- Pivot hub of a welded suspension rocker; it swings 2.1° each way on a fixed 30 mm pin.
- Datum: middle of the rocker's 12 mm plate, z along the pin, outward.
- The plate has a 48 mm hole. A second plate, 4 mm thick with the same hole, lies from z = 36 to 40. Both are welded to the hub.
- Two flanged dry bushes, 34 outside and 16 long including a 2 mm flange, press in from the ends.
- Frame walls at z = -79 and z = 73 guide the flanges; leave 1 mm of end play in all.
- Load: up to 12 kN across the pin, while another caster hangs over a hollow, acting at about z = 28.
- Floor dirt and splashes.
- 600 a year.

Between the walls lie 152 mm. Less two flanges and 1 mm of play, the hub is 147 mm long, from z = -76.5 to 70.5.

It is turned from S355 tube, which welds readily to the plates. The inner part is 50 mm across and ends in a shoulder at z = -6. The rest is 47.8 mm, so it slides through both 48 mm holes until the shoulder stops on the main plate and sets its place for welding.

One straight 34 mm bore takes both bushes. It is reamed through after welding, so distortion can't put the bushes out of line.

The bushes' middles are 135 mm apart. With 12 kN at z = 28, the tube bends with about 320 N m, or 40 MPa. The outer bush takes roughly three quarters of the load. Chamfers of 0.8 mm lead the bushes in.

The model, in FreeCAD:

```python
"""Rocker hub. A tube with a shoulder for the rocker's plate, whose middle is at z = 0, and one bore for both bushes."""

import FreeCAD as App
import Part
from FreeCAD import Vector

CORE_X = 372
ARM_T = 12
ROCKER_X = 294
PIVOT_BUSH, BUSH_FLANGE, END_PLAY = (34, 16), (42, 2), 1
HUB_D, HUB_SEAT = 50, 48
WALL = 5
WEB_X = 215
LEAD_IN = 0.8

HUB_SPARE = BUSH_FLANGE[1] + END_PLAY / 2
ROCKER_HUB = (WEB_X + HUB_SPARE - ROCKER_X, CORE_X - WALL - HUB_SPARE - ROCKER_X)

(low, high), seat, neck = ROCKER_HUB, PIVOT_BUSH[0] / 2, HUB_SEAT / 2 - 0.1
hub = Part.makeCylinder(HUB_D / 2, -ARM_T / 2 - low, Vector(0, 0, low))
hub = hub.fuse(Part.makeCylinder(neck, high + ARM_T / 2, Vector(0, 0, -ARM_T / 2)))
hub = hub.cut(Part.makeCylinder(seat, high - low + 2, Vector(0, 0, low - 1))).removeSplitter()

ends = [e for e in hub.Edges if min(abs(e.CenterOfMass.z - low), abs(e.CenterOfMass.z - high)) < 1e-4]
hub = hub.makeChamfer(LEAD_IN, ends)

result = hub
Part.show(result)
```
